A passive hand has two equal fingers side by side, closing against a thumb, and you're designing the finger. Origin on its pivot, tips toward -x, thumb toward -y.

The pivot is a 5.96 mm steel shaft, with an 8 mm shoulder on one side of the finger and a 10 mm washer on the other; those stand 3.3 mm apart. An M3 screw at (-11.5, -8.5) fixes the post that joins both fingers, and a spring pulls on that post with up to 164 N. The finger meets the thumb along the line from (-55.5, -60.8) to (-63.3, -65.4). With the hand shut, a 25 mm handle centred at (-28.5, -44) must still fit.

The base's nearest corner is at (8.5, -11). A wearer opens the hand by pulling at a fingertip, with about 15 N. It lives in a glove, so sweat. Volume: 1,200 a year.

Everything lies in one plane and the neighbours leave 3.3 mm, so the finger is cut by laser from 3 mm 7075-T6 plate, which leaves 0.3 mm of float, its pivot bore reamed to 6.0 mm, then anodised.

To reach the thumb and still leave room for a handle, it goes out from the pivot and hooks back down in three bends. The inner edge stays about 18 mm from the handle's centre, against the 12.5 mm needed. A straight finger from pivot to pad would run through the handle.

The root is about 13 mm wide, which leaves 1.9 mm of metal beside the 3.2 mm screw hole, and 1.6 mm at the faces, where the edge is broken. At the last bend of the inner edge it has narrowed to 7.4 mm. With 15 N at the tip, 28 mm away, that section sees 420 / 27 = 16 MPa. The boss round the pivot has a 6.7 mm radius, well short of the base's corner. The tip is rounded to 0.8 mm, to pick up thin things. Left square from the laser, the outline's edges would cut into the glove and the hand that pulls at the tip, so they are broken by 0.3 mm all round, on both faces, before anodising. That leaves 2.4 mm of the plate's thickness to meet the thumb.

CAD program (CadQuery, mm):

```python
"""Finger."""

from math import asin, atan2, cos, degrees, dist, radians, sin
import cadquery as cq

EDGE = 0.3  # broken edge: the outline on both faces, the pivot bore on the face at z = 0 only
M3_CLOSE = 3.2
JAW_T = 3
FINGER_PIVOT = (-51.5, 18)
TIE = (-63, 9.5)
FINGER_BOSS_R = 6.7
TIP, PAD = (-114.8, -47.4), (-107, -42.8)  # the line along which finger and thumb meet
TIP_R = 0.8
FINGER_OUTSIDE = [(-92.3, 5.8, 8), (-107.5, -19, 20), (-111.6, -40, 15)]  # knuckles, as (x, y, radius)
FINGER_INSIDE = [(-100.7, -22.6, 4), (-85.8, -4.3, 8)]
POST_D = 6
HUB = "hub"


def polar(r, angle, centre=(0, 0)):
    return (centre[0] + r * cos(radians(angle)), centre[1] + r * sin(radians(angle)))


def heading(a, b):
    return degrees(atan2(b[1] - a[1], b[0] - a[0]))


def seen_from(origin, point):
    return (point[0] - origin[0], point[1] - origin[1], *point[2:])


def outline(nodes, origin=(0, 0)):
    """A closed wire, anticlockwise through corners (x, y, radius) and round hubs (x, y, radius, HUB)."""
    nodes = [seen_from(origin, node) for node in nodes]
    wrap = [node[2] if HUB in node else 0 for node in nodes]
    ways = [
        heading(a, b) - degrees(asin((rb - ra) / dist(a[:2], b[:2])))
        for a, b, ra, rb in zip(nodes, nodes[1:] + nodes[:1], wrap, wrap[1:] + wrap[:1])
    ]
    arcs = []
    for node, into, out in zip(nodes, ways[-1:] + ways, ways):
        radius = node[2]
        if HUB in node:
            bend, centre = (out - into) % 360, node[:2]
        else:
            bend = (out - into + 180) % 360 - 180
            radius *= 1 if bend > 0 else -1
            centre = polar(radius / cos(radians(bend / 2)), into + bend / 2 + 90, node)
        arcs.append([polar(radius, into + bend * part - 90, centre) for part in (0, 0.5, 1)])
    start, middle, end = arcs[0]
    path = cq.Workplane("XY").moveTo(*start).threePointArc(middle, end)
    for start, middle, end in arcs[1:]:
        path = path.lineTo(*start).threePointArc(middle, end)
    return path.close()


FINGER_HOLES, FINGER_SEATS = [(M3_CLOSE, seen_from(FINGER_PIVOT, TIE))], [(POST_D, (0, 0))]


def finger_outline():
    return outline(
        [(*FINGER_PIVOT, FINGER_BOSS_R, HUB), *FINGER_OUTSIDE, (*TIP, TIP_R), (*PAD, 4), *FINGER_INSIDE],
        FINGER_PIVOT,
    )


flat = (
    finger_outline()
    .extrude(JAW_T)
    .faces("<Z or >Z")
    .edges()
    .chamfer(EDGE)  # all round, before anodising: glove and hand bear on these edges
)
for diameter, place in FINGER_HOLES:
    flat = flat.faces(">Z").workplane(origin=(0, 0, 0)).pushPoints([place]).hole(diameter)
for diameter, place in FINGER_SEATS:
    flat = flat.faces("<Z").workplane(origin=(*place, 0)).cskHole(diameter, diameter + 2 * EDGE, 90)

result = flat
```
